This cover closes the +x half of a ball track in a steel guide block. Datum: middle of the loaded row, y away from the rail, z up.

- 5 mm balls run a 47 mm straight, then a turn of 8.25 mm radius. The block's pocket there has a radius of 12.25.
- The block's rim is at z = 2.8, its end at x = 41.5; a central island rises through the cover. The ceiling is at z = 10.
- The rail's face is at y = −1, with a ball groove and, in it, a 1.2 mm retainer wire.
- The wire's arm crosses a slot at x = 38.5 and must be held down.
- A mirrored cover meets this one at x = 0.
- Outside come a 1.5 mm rubber wiper and a 1 mm plate, on one M3 bolt at y = 17, z = −3, and located at y = 17, z = 4.

Up to 60 °C, greased. 2,400 a year.

Acetal slides well against steel balls, and moulding gives the liner, roof and end wall in one shot, which 2,400 a year justifies.

The liner is 1.2 mm thick and guides the balls round the turn. At the rail it ends in a thin scoop that reaches into the groove, 0.35 mm clear of the steel, and lifts the balls out. The roof is 1.8 mm thick and has a window for the island. It stops 0.4 short of the middle. From 20 to 60 °C the two covers outgrow the steel by about 83 x 0.0001 x 40 = 0.33 mm, and the 0.8 seam takes that without buckling.

A 1.2 x 4 mm keeper reaches down over the wire's arm. The end wall is 2 mm, with an undrafted pad under the bolt so the cover pulls up square. A boss 1.4 mm high takes the bolt's clamp and only nips the 1.5 mm rubber, and a 3 mm pin locates wiper and plate.

The part in build123d (millimetres):

```python
"""Ball cover right. Lines the +x turn of the track and roofs its half. The liner ends in a scoop, which reaches into the rail's groove up to the retainer wire."""

import math
from build123d import *

LEAD_IN = 0.5
RAIL_W = 32
BALL_D = 5
BALL_PLAY = 0.15
RACE_GAP = 1  # from the loaded row to the rail's and the block's face
ARCH_R, CONTACT_ANGLE = 0.52 * BALL_D, 45  # gothic arch
ARCH_Y, ARCH_Z = ((ARCH_R - BALL_D / 2) * f(math.radians(CONTACT_ANGLE)) for f in (math.cos, math.sin))  # each flank's centre, behind the ball's
RAIL_RELIEF_W = 2
STRAIGHT, TURN_R = 47, 8.25
TRACK_HALF = BALL_D / 2 + BALL_PLAY
CORE_R, RAMP_ANGLE = TURN_R - TRACK_HALF, 30
LINER_T = 1.2
BACK_WALL_Y = 2 * TURN_R + TRACK_HALF
LINER_END_GAP, LINER_END_T, SCOOP_TIP_T = 0.3, 0.65, 0.25
WIRE_D = 1.2
WIRE_X = 38.5
KEEPER_T = 1.2
KEEPER_L = 4
BLOCK_L = 83
BLOCK_RIM = 2.8
ROOF_T, END_WALL_T, COVER_GAP, RAIL_GAP, DRAFT = 1.8, 2, 0.1, 0.35, 0.6
ROOF_SEAM = 0.8  # between the two covers, which grow toward each other in the heat
END_HALF_H, END_Y = 9, 22.5
SCRAPER_PLATE_T = 1
BOSS_D = 6.4
BOSS_H = 1.4
BOLT_Y = 17
BOLT_Z = -3
BOLT_CLEAR = 3.4
PIN_Z = 4
PIN_D = 3
BOLT_SEAT_Z = -6.5


def on_face(normal, level, points):
    """Places on the face with that outward normal; points are its two other coordinates, in the order x, y, z."""
    k, sign = "XYZ".index(normal[1]), 1 if normal[0] == "+" else -1
    way = tuple(sign * (i == k) for i in range(3))
    return Locations(*[Plane((*p[:k], level, *p[k:]), z_dir=way).location for p in points])


def hole_cutter(steps, point=0, lead=LEAD_IN):
    """What a hole takes away below z = 0: steps of (diameter, depth), a drill's point angle, a chamfered mouth."""
    outline, top = [(0, 0)], 0
    if lead:
        outline, top = [(0, 0), (steps[0][0] / 2 + lead, 0)], lead
    for d, depth in steps:
        outline += [(d / 2, -top), (d / 2, -depth)]
        top = depth
    outline.append((0, -top - (steps[-1][0] / 2 / math.tan(math.radians(point / 2)) if point else 0)))
    return Solid.revolve(Face(Wire.make_polygon([(r, 0, z) for r, z in outline])), 360, Axis.Z)


def hole(*steps, point=0, lead=LEAD_IN):
    add(hole_cutter(steps, point, lead), mode=Mode.SUBTRACT)


def rail_arch(gap=0.0):
    """The rail's gothic arch about the loaded row, with the steel toward -x; gap draws it in."""
    with BuildSketch() as arch:
        with Locations((ARCH_Y, -ARCH_Z)):
            Circle(ARCH_R - gap)
        with Locations((ARCH_Y, ARCH_Z)):
            Circle(ARCH_R - gap, mode=Mode.INTERSECT)
    return arch.sketch


def core_plan(grow=0.0):
    """The island that the balls run round: an oval, widened by two ramps to the raceway's face."""
    r, a, face = CORE_R + grow, math.radians(RAMP_ANGLE), RACE_GAP - grow
    x, y = STRAIGHT / 2 + r * math.sin(a), TURN_R - r * math.cos(a)
    foot = x - (y - face) / math.tan(a)
    with BuildSketch() as plan:
        with BuildLine():
            Polyline((0, face), (foot, face), (x, y))
            ThreePointArc((x, y), (STRAIGHT / 2 + r, TURN_R), (STRAIGHT / 2, TURN_R + r))
            Line((STRAIGHT / 2, TURN_R + r), (0, TURN_R + r))
            mirror(about=Plane.YZ)
        make_face()
    return plan.sketch


lean = math.tan(math.radians(DRAFT))
low, rail_side, roof_top = COVER_GAP - TRACK_HALF, RAIL_GAP - RACE_GAP, BLOCK_RIM + ROOF_T
inner, slim = TURN_R + TRACK_HALF, lean * (BLOCK_RIM - low) / 2
liner = [(inner + slim, low), (inner + LINER_T - slim, low), (inner + LINER_T + slim, BLOCK_RIM), (inner - slim, BLOCK_RIM)]
scoop_back = TRACK_HALF - COVER_GAP
scoop_tip = STRAIGHT / 2 + math.sqrt(inner ** 2 - (TURN_R + scoop_back - SCOOP_TIP_T) ** 2)
liner_end = STRAIGHT / 2 + LINER_END_GAP
wall_in, wall_out = BLOCK_L / 2, BLOCK_L / 2 + END_WALL_T
up, down = lean * (END_HALF_H - BLOCK_RIM), lean * (END_HALF_H + BLOCK_RIM)
window, arch = Plane.XY.offset(BLOCK_RIM) * core_plan(COVER_GAP), rail_arch(RAIL_GAP)
with BuildPart() as cover:
    # Liner of the turn, trimmed to the rail's groove at one end and to the block's back wall at the other
    with BuildSketch(Plane.YZ.offset(STRAIGHT / 2)):
        Polygon(*[(TURN_R - r, z) for r, z in liner[::-1]], align=None)
    revolve(axis=Axis((STRAIGHT / 2, TURN_R, 0), (0, 0, 1)), revolution_arc=180)
    with BuildSketch(Plane.YZ):
        with Locations((rail_side, 0)):
            Rectangle(RAIL_W, 2 * END_HALF_H, align=(Align.MAX, Align.CENTER))
        add(arch, mode=Mode.SUBTRACT)
        Rectangle(2 * scoop_back, RAIL_RELIEF_W - 2 * RAIL_GAP, mode=Mode.SUBTRACT)
    extrude(amount=BLOCK_L, mode=Mode.SUBTRACT)
    with BuildSketch():
        Polygon((0, -TURN_R), (scoop_tip, -TURN_R), (scoop_tip, TURN_R), (liner_end, TURN_R), (liner_end, BACK_WALL_Y + LINER_END_T),
                (liner_end + LINER_T, BACK_WALL_Y + LINER_END_T + LINER_T), (0, END_Y), align=None)
    extrude(amount=END_HALF_H, both=True, mode=Mode.SUBTRACT)
    # Roof round the core
    with BuildSketch(Plane.XY.offset(BLOCK_RIM)):
        Polygon((ROOF_SEAM / 2, TURN_R), (STRAIGHT / 2, TURN_R), (STRAIGHT / 2, rail_side), (wall_out, rail_side), (wall_out, END_Y), (ROOF_SEAM / 2, END_Y), align=None)
        add(Plane.XY.offset(-BLOCK_RIM) * window, mode=Mode.SUBTRACT)
    extrude(amount=ROOF_T)
    # The keeper reaches into the block's slot and holds the retainer wire down
    with Locations((WIRE_X, RACE_GAP, BLOCK_RIM)):
        Box(KEEPER_T, KEEPER_L, BLOCK_RIM - WIRE_D / 2 - COVER_GAP, align=(Align.CENTER, Align.MIN, Align.MAX))
    # End wall, drafted up and down from the roof, with the scraper's pin, boss and bolt hole
    for z, back in ((END_HALF_H, up), (-END_HALF_H, down)):
        for level, inset in ((BLOCK_RIM, 0), (z, back)):
            with BuildSketch(Plane.XY.offset(level)):
                Polygon((wall_in + inset, rail_side + inset), (wall_out, rail_side + inset), (wall_out, END_Y - inset), (wall_in + inset, END_Y - inset), align=None)
        loft(ruled=True)
    # A seat without draft lies on the block's end, so that the bolt draws the cover up square
    with Locations((wall_in, BOLT_Y, BLOCK_RIM)):
        Box(END_WALL_T, BOSS_D, BLOCK_RIM - BOLT_SEAT_Z, align=(Align.MIN, Align.CENTER, Align.MAX))
    with on_face("+X", wall_out, [(BOLT_Y, PIN_Z)]):
        Cylinder(PIN_D / 2, BOSS_H + SCRAPER_PLATE_T, align=(Align.CENTER, Align.CENTER, Align.MIN))
    with on_face("+X", wall_out, [(BOLT_Y, BOLT_Z)]):
        Cylinder(BOSS_D / 2, BOSS_H, align=(Align.CENTER, Align.CENTER, Align.MIN))
    with on_face("+X", wall_out + BOSS_H, [(BOLT_Y, BOLT_Z)]):
        hole((BOLT_CLEAR, BOSS_H + END_WALL_T), lead=0)

result = cover.part
```
